A reducer's output turns on one row of crossed rollers whose outer race is split in two. This part is the rear half, and it also joins the front ring to the gear case. Zero is the joint with the front ring, and heights run rearward.

- Rollers: 44, 6 × 5.8 mm, on an 85 mm circle centred at -2.5 mm, square track at 45°. The worst sees about 1.4 kN.
- Front ring: 96 mm bore, free forward to -2.6 mm.
- Gear case: joint face at 9.5 mm, 96 mm bore 8 mm deep. Loose pins start at 17.6 mm and must be kept in.
- O-rings: 1 mm cord round the roots of both spigots, each in a step 98.6 mm across and 0.8 mm deep at the bore's mouth.
- An output flange of 83.4 mm turns inside.
- Sixteen M4 screws on a 105 mm circle, from 15°, pass through to the case. Four more, from -18.75°, hold only the two rings together.
- Surrounding bore: 115 mm.
- Yearly need: 800.

The race has to be bearing steel, and the four short screws need threads. So I turn the ring from 100Cr6 tube, drill and tap it soft, and induction harden only the race. The threads stay tough.

The race is a 45° cone that narrows from 93.3 to 86.6 mm. Behind it the bore stays at 86.6 mm, which leaves 1.6 mm all round the turning flange.

Two 96 mm spigots centre the stack, 2.4 mm long at the front and 7.9 mm at the rear. They are ground with the race, to 0.004 mm under their bores, so the output runs true to the pin circle. The rear spigot ends at 17.4 mm and its end face keeps the loose pins in. Between the spigots a 113 mm body, 9.5 mm thick, takes the sixteen 4.3 mm clearance holes and the four M4 threads. Corners at the spigots' roots have a 0.5 mm radius.

The part in build123d (millimetres):

```python
"""Bearing ring. z = 0 is the front spigot's end face, 2.4 ahead of the joint with the front ring, and z runs rearward.
Sizes that end in _AT are measured back from the reducer's output face."""

import math
from build123d import *

EDGE, LEAD = 0.3, 0.5  # broken edge, lead-in chamfer
ROOT_R = 0.5  # inside corners of the hardened rings
GRADE = 0.004  # play of the ground spigots in their bores, on the diameter
FLOAT = 0.1  # end play
CLEARANCE = {4: 4.3, 5: 5.5, 6: 6.6}  # ISO 273
BEARING_RING_AT = 16
CASE_AT = 25.5
BODY_D = 113
SPIGOT_D = 96  # centres the two rings and the case on each other
SCREW_CIRCLE, CASE_SCREW = 105, 4
LONG_SCREWS = 16
LONG_SCREW_ANGLE = 15
SHORT_SCREWS = 4
SHORT_SCREW_ANGLE = LONG_SCREW_ANGLE - 1.5 * 360 / LONG_SCREWS
RACE_AT, RACE_CIRCLE, RACE_GAP = 13.5, 85, 1.6
ROLLER_D = 6
RACE_PRELOAD = 0.006  # the front ring's joint face is ground until the track is this much under the rollers; checked by the turning torque
RACE_HALF = (ROLLER_D - RACE_PRELOAD) / math.sqrt(2)  # middle of the square track to a corner
RACE_FLANK = RACE_HALF - RACE_GAP / 2
STAGE_AT = 33.5


def from_face(start, corners):
    """The corners with z counted from a piece's own front face."""
    return [(c[0], c[1] - start, *c[2:]) for c in corners]


BEARING_RING_START = RACE_AT + FLOAT
BEARING_RING_OUTSIDE = from_face(BEARING_RING_START, [
    (SPIGOT_D - GRADE, BEARING_RING_START, LEAD), (SPIGOT_D - GRADE, BEARING_RING_AT, -ROOT_R), (BODY_D, BEARING_RING_AT, EDGE),
    (BODY_D, CASE_AT, EDGE), (SPIGOT_D - GRADE, CASE_AT, -ROOT_R), (SPIGOT_D - GRADE, STAGE_AT - FLOAT, LEAD)])
BEARING_RING_RACE = from_face(BEARING_RING_START, [(RACE_CIRCLE + 2 * (RACE_HALF - FLOAT), BEARING_RING_START), (RACE_CIRCLE + RACE_GAP, RACE_AT + RACE_FLANK)])
BEARING_RING_INSIDE = [*BEARING_RING_RACE, (RACE_CIRCLE + RACE_GAP, STAGE_AT - FLOAT - BEARING_RING_START, EDGE)]


def outline(outside, inside):
    """The closed half section between two walls, as (radius, z), with its chamfers."""
    corners = [*outside, *(c for c in reversed(inside) if c not in outside)]
    places, points = [Vector(c[0] / 2, c[1]) for c in corners], []
    for k, (corner, place) in enumerate(zip(corners, places)):
        size = corner[2] if len(corner) > 2 else 0
        neighbours = places[k - 1], places[(k + 1) % len(places)]
        points += [place + (n - place).normalized() * size for n in neighbours] if size > 0 else [place]
    return [(p.X, p.Y) for p in points]


def half_section(outside, inside=None):
    inside = inside or [(0, outside[0][1]), (0, outside[-1][1])]
    with BuildSketch(Plane.XZ) as sketch:
        with BuildLine():
            Polyline(*outline(outside, inside), close=True)
        make_face()
        for d, z, size in (c for c in (*outside, *inside) if len(c) > 2 and c[2] < 0):
            fillet(sketch.vertices().sort_by_distance((d / 2, z, 0))[0], -size)
    return sketch.sketch


def polar(circle, angles):
    return [(circle / 2 * math.cos(math.radians(a)), circle / 2 * math.sin(math.radians(a))) for a in angles]


def spaced(count, start=0):
    return [start + k * 360 / count for k in range(count)]


LONG_POINTS = polar(SCREW_CIRCLE, spaced(LONG_SCREWS, LONG_SCREW_ANGLE))
SHORT_POINTS = polar(SCREW_CIRCLE, spaced(SHORT_SCREWS, SHORT_SCREW_ANGLE))

with BuildPart() as ring:
    revolve(half_section(BEARING_RING_OUTSIDE, BEARING_RING_INSIDE), Axis.Z)
    with Locations(*LONG_POINTS):
        Hole(CLEARANCE[CASE_SCREW] / 2)
    with Locations(*SHORT_POINTS):
        Hole(CASE_SCREW / 2)

result = ring.part
```
